The base of a robot's forearm joins it to an adapter on the arm and carries its sockets. Z points to the hand; all heights are from one datum plane.

- Adapter: rim 71.2 mm across at z = -7.5; boss 64 h8 up to z = 1.3, with a through bore of 31.5 mm by which the arm's plugs reach the sockets, and radial M4 threads at 0, 90 and 270°, z = -2.2. The forearm must come off from outside.
- Neck: tube with bore 60.6 H8, standing on z = 6, held by radial M3 screws at 0, 90 and 270°, z = 11. Cover shells: M3 screws along Y at x = ±6, z = 11.
- Sockets (x, y): data, thread M10 × 0.75, at (-6, 7); power, 10.4 × 5.4, at (-6, -6).
- Wrist driver: two M2.5 screws at (13.5, ±6). Capacitor, 10 mm across, standing at (-24, 6.5).
- Bending up to 11 N m. 300 a year.

Everything that matters here is round and shares one axis, so the flange is turned from 6061-T6, then drilled and milled.

It is a plate 4.5 mm thick with a skirt below and a ring above. The skirt slides over the 64 mm boss, stands on the adapter's rim, and takes three countersunk M4 screws from outside. If one screw had to hold 11 N m at a radius of 32 mm, it would see 344 N, little for an M4. The plate stays 0.2 mm clear of the boss, so the rim alone sets the height.

The ring is 60.56 mm across and 9 high, and centres the neck. It is 9.8 mm wide, which gives the radial M3 screws nearly 7 mm of thread and the capacitor a place to stand.

The data socket screws into the plate. The power socket has a window with 0.2 mm of play round it, and is bonded.

The model, in build123d:

```python
"""Forearm flange."""

import math
from build123d import *

LEAD_IN = 0.3
CORE_DRILL = {1.6: 1.25, 2: 1.6, 2.5: 2.05, 3: 2.5, 4: 3.3, 10: 9.25}  # M10 is fine, 0.75
NECK_R = 32.5
PLATE_T = 6
SHELL_OUT = [(35.6, PLATE_T), (35.2, 42, 300), (33.6, 77, 30), (31, 87.3)]
ADAPTER_RIM, ADAPTER_D, SKIRT, ADAPTER_SCREW_AT = 4, 64, 9, 9.3  # the flange's skirt stands on the adapter's rim, and is screwed to its boss from outside
RING_IN, NECK_BORE, RING_TOP, PLATE_UNDER = 20.5, 30.3, 15, 1.5  # a ring on the flange centres the neck
NECK_SCREWS, NECK_SCREW_AT, NECK_SCREW_SUNK = (0, 90, 270), 11, 0.2  # degrees, so that the neck goes on one way only
SHELL_SCREWS, SHELL_SEAT = [(x, NECK_SCREW_AT) for x in (-6, 6)], 33.5
DRIVER_SCREWS = [(13.5, -6), (13.5, 6)]
POWER_SOCKET = (-6, -6)
DATA_SOCKET = (-6, 7)
CUT = Mode.SUBTRACT
HERE = Location()
PLANES = {"X": Plane.YZ, "Y": Plane.XZ, "Z": Plane.XY}
WAYS = {"X": Vector(1, 0, 0), "Y": Vector(0, 1, 0), "Z": Vector(0, 0, 1)}


def outline(*corners):
    """A face through corners (u, v), or (u, v, radius) where the corner is rounded."""
    spots, bends = [Vector(c[0], c[1]) for c in corners], []
    for k, corner in enumerate(corners):
        at = spots[k]
        a, b = (spots[k - 1] - at).normalized(), (spots[(k + 1) % len(spots)] - at).normalized()
        half, r = math.acos(max(-1, min(1, a.dot(b)))) / 2, corner[2] if len(corner) > 2 else 0
        bends.append((at + a * r / math.tan(half), at + (a + b).normalized() * (r / math.sin(half) - r), at + b * r / math.tan(half)) if r else (at,))
    edges = []
    for bend, following in zip(bends, bends[1:] + bends[:1]):
        edges += [Edge.make_three_point_arc(*bend)] if len(bend) > 1 else []
        edges += [Edge.make_line(bend[-1], following[0])] if (bend[-1] - following[0]).length > 1e-6 else []
    face = Face(Wire(edges))
    return face if face.normal_at().Z > 0 else -face


def panel(u0, v0, u1, v1, r=0):
    return outline((u0, v0, r), (u1, v0, r), (u1, v1, r), (u0, v1, r))


def disc(d, at=(0, 0)):
    return Face(Wire.make_circle(d / 2, Plane((*at, 0))))


def prism(sketch, axis, start, end, mode=Mode.ADD, at=HERE):
    """Extrudes a sketch along an axis. Its u, v are y, z for X; x, z for Y; x, y for Z."""
    placed = at * Pos(WAYS[axis] * start) * PLANES[axis].location
    way = (at * Pos(WAYS[axis])).position - at.position
    return extrude([placed * f for f in sketch.faces()], amount=abs(end - start), dir=way * (end - start), mode=mode)


def holes(d, spots, axis, start, end, at=HERE):
    prism(Sketch([disc(d, spot) for spot in spots]), axis, start, end, CUT, at)


def tapped(d, spots, axis, mouth, end, at=HERE):
    """Blind threads, with the core hole that runs on under the tap."""
    holes(d, spots, axis, mouth, end, at)
    holes(CORE_DRILL[d], spots, axis, end, end + math.copysign(1.6 * (d - CORE_DRILL[d]), end - mouth), at)


def flare(wide, narrow, spot, axis, mouth, way, at=HERE):
    """A 90 degree cone at a hole's mouth; way is the side that the mouth looks to."""
    origin = (PLANES[axis].location * Pos(spot)).position + WAYS[axis] * mouth
    add(at * Solid.make_cone(wide / 2, narrow / 2, (wide - narrow) / 2, Plane(origin, z_dir=WAYS[axis] * -way)), mode=CUT)


def turned(*profile, axis=Axis.Z, mode=Mode.ADD):
    """Revolves corners (radius, place along the axis)."""
    plane = Plane.XZ if axis == Axis.Z else Plane(origin=(0, 0, 0), x_dir=(0, 1, 0), z_dir=(0, 0, -1))
    return revolve(plane * outline(*profile), axis, mode=mode)


RADIAL = [Rot(0, 0, degrees) for degrees in NECK_SCREWS]
DATA_THREAD, POWER_WINDOW = 10, (10.8, 5.8, 1)  # for the M8 socket's M10 x 0.75 thread and the XT30 socket
RING_OUT, SKIRT_END, SKIRT_IN, RIM_R = NECK_BORE - 0.02, PLATE_UNDER - SKIRT, ADAPTER_D / 2, SHELL_OUT[0][0]
FLANGE_HEIGHT = ADAPTER_RIM - SKIRT_END  # above the arm's face
FLANGE_PROFILE = [(0, PLATE_UNDER), (SKIRT_IN, PLATE_UNDER), (SKIRT_IN, SKIRT_END + LEAD_IN), (SKIRT_IN + LEAD_IN, SKIRT_END), (RIM_R, SKIRT_END), (RIM_R, PLATE_T),
                  (RING_OUT, PLATE_T), (RING_OUT, RING_TOP - 0.8), (RING_OUT - 0.8, RING_TOP), (RING_IN, RING_TOP), (RING_IN, PLATE_T), (0, PLATE_T)]

wide, high, corner = POWER_WINDOW
spot = (0, ADAPTER_SCREW_AT - FLANGE_HEIGHT)
with BuildPart() as flange:
    turned(*FLANGE_PROFILE)
    holes(2.5, DRIVER_SCREWS, "Z", PLATE_UNDER, PLATE_T)
    holes(DATA_THREAD, [DATA_SOCKET], "Z", PLATE_UNDER, PLATE_T)
    prism(panel(-wide / 2, -high / 2, wide / 2, high / 2, corner), "Z", PLATE_UNDER, PLATE_T, CUT, Pos(POWER_SOCKET))
    for at in RADIAL:
        tapped(3, [(0, NECK_SCREW_AT)], "X", RING_OUT, NECK_R - 9, at)
        holes(4.4, [spot], "X", 0, RIM_R, at)
        flare(2.24 * 4 + 2 * NECK_SCREW_SUNK, 4.4, spot, "X", RIM_R, 1, at)
    for side in (-1, 1):
        tapped(3, SHELL_SCREWS, "Y", side * RING_OUT, side * (SHELL_SEAT - 9))

result = flange.part
```
